- Closes the gap above a belt drive at the rear corner of a laser cutter, between the frame beam and the side housing. The same piece must fit left and right.
- Datum: the beam's inner face (distances outward) and the housing's top (heights down).
- Beam: top 120 mm down. Its inner face has two M5 threads 148 mm down, 160 mm apart, centred in the gap's length.
- Housing: its lip ends 135 mm out, turned down 12 mm.
- Gap length: 225 mm. The housing's end plate closes it at the rear; its front end is open.
- The drive below starts 34 mm out and reaches up to 23 mm down.
- A gantry passes over the front end, 10 mm above the housing's top.
- Someone may lean on it beside the housing with 100 N.
- Needed: 300 a year.

One bend does the job: a top level with the housing, and a leg down the beam's inner face to the two threads. I cut it from 2 mm DC01 and fold it.

The top stops 0.5 mm short of the housing's lip, so it can be lifted off without touching the housing. It therefore carries a leaning hand as a cantilever. 100 N x 135 mm on a strip 224 x 2 mm gives 13 500 / 149.3 = 90 MPa and about 2.6 mm of sag. The leg stands free for 120 mm above the beam, and its bending adds about 7 mm. The 10 mm together stay within the 21 mm free above the drive. The bent leg would also lean 3 mm outward, so the top's edge meets the housing's lip after 0.5 mm. That props it, and the true sag is less.

The leg is 163 mm long and ends 15 mm below the screws. Its 5.5 mm holes lie evenly about the middle, so the piece turned round fits the other side. No screw stands on top, where the gantry passes.

The cover is 224 mm long, 0.5 mm less than its gap at each end. At the full 225 mm it would have no clearance to the housing's end plate, and its holes let it shift by only 0.25 mm. Edges left square from cutting would be sharp, and a hand leans on them: I break them all round by 0.3 mm, on both faces, before folding.

The part in build123d (millimetres):

```python
"""Rear cover, as it lies on the right side.

x is measured from the machine's middle (the beam's inner face is at 730), y from the middle of the
gap's length, and z up from the floor (the housing's top is at 950).
"""

from build123d import *

X, Y, Z = Vector(1, 0, 0), Vector(0, 1, 0), Vector(0, 0, 1)
CUT = Mode.SUBTRACT
CLEAR = {3: 3.4, 4: 4.5, 5: 5.5, 6: 6.6, 8: 9}
SHEET = 2
EDGE_BREAK = 0.3  # on the cut edges, as a hand leans on them
FRAME_IN = 730
POST = 100
BAY = 1080
FRAME_FRONT = 245
POST_Y = [FRAME_FRONT + POST / 2 + k * BAY for k in range(4)]
FRAME_REAR = POST_Y[-1] + POST / 2
HOUSING_TOP = 950
HOUSING_LIP = 865
REAR_COVER_Y = (3360, FRAME_REAR)
COVER_IN = FRAME_IN - SHEET
REAR_COVER_SCREW = (802, 80)
END_GAP = 0.5  # to the housing's end plate, and as much in front, so that the piece fits both sides


def at(point, up=Z, along=None):
    """The place whose z points up and whose x points along."""
    return Plane(origin=point, z_dir=up, x_dir=along).location


def around(half, middle=0):
    return middle - half, middle + half


def rods(points, way, d, length, mode=Mode.ADD):
    with Locations(*[at(p, way) for p in points]):
        Cylinder(d / 2, length, align=(Align.CENTER, Align.CENTER, Align.MIN), mode=mode)


def holes(points, way, d, depth):
    rods(points, way, d, depth, CUT)


def outline(corners):
    """A closed sketch; a corner's third number is its radius."""
    turn = sum(a[0] * b[1] - b[0] * a[1] for a, b in zip(corners, [*corners[1:], corners[0]]))
    with BuildSketch() as sketch:
        Polygon(*[c[:2] for c in (corners if turn > 0 else corners[::-1])], align=None)
        for radius in {c[2] for c in corners if len(c) > 2 and c[2]}:
            fillet([sketch.vertices().sort_by_distance((*c[:2], 0))[0] for c in corners if c[2:] == (radius,)], radius)
    return sketch.sketch


def prism(axis, span, corners, mode=Mode.ADD):
    """An outline in (y, z), (x, z) or (x, y), extruded along "x", "y" or "z" over the span."""
    plane, way = {"x": (Plane.YZ, X), "y": (Plane.XZ, Y), "z": (Plane.XY, Z)}[axis]
    extrude(outline(corners).moved(Location(way * min(span)) * plane.location), abs(span[1] - span[0]), dir=way, mode=mode)


def inset(line, t):
    """An open line moved by t to its left."""
    normals = [(Vector(*b[:2]) - Vector(*a[:2])).normalized().cross(-Z) for a, b in zip(line, line[1:])]
    pairs = zip([normals[0], *normals], [*normals, normals[-1]])
    return [tuple(Vector(*p[:2]) + (m + n) * (t / (1 + m.dot(n))))[:2] for p, (m, n) in zip(line, pairs)]


def folded(axis, span, line, t):
    """Sheet of thickness t that lies to the left of the line, bent at an inner radius of t."""
    other = inset(line, t)
    turns = [(b[0] - a[0]) * (c[1] - b[1]) - (b[1] - a[1]) * (c[0] - b[0]) for a, b, c in zip(line, line[1:], line[2:])]
    radii = [(0, 0), *[(2 * t, t) if turn > 0 else (t, 2 * t) for turn in turns], (0, 0)]
    prism(axis, span, [(*p, r[0]) for p, r in zip(line, radii)] + [(*p, r[1]) for p, r in zip(other, radii)][::-1])


def break_edges(sheet, t):
    """Chamfers a sheet's outline on both faces; screw holes stay square."""
    normals = {}
    for face in sheet.faces():
        for edge in face.edges():
            normals.setdefault(edge, []).append(face.normal_at(edge @ 0.5))
    rims = [edge for edge, sides in normals.items() if abs(sides[0].dot(sides[-1])) < 0.5 and round(edge.length, 3) != t]
    chamfer([edge for edge in rims if not edge.is_closed], EDGE_BREAK)


with BuildPart() as cover:
    folded("y", around((REAR_COVER_Y[1] - REAR_COVER_Y[0]) / 2 - END_GAP), [(HOUSING_LIP - 0.5, HOUSING_TOP), (COVER_IN, HOUSING_TOP), (COVER_IN, REAR_COVER_SCREW[0] - 15)], SHEET)
    holes([(COVER_IN, y, REAR_COVER_SCREW[0]) for y in around(REAR_COVER_SCREW[1])], X, CLEAR[5], SHEET)
    break_edges(cover, SHEET)

result = cover.part
```
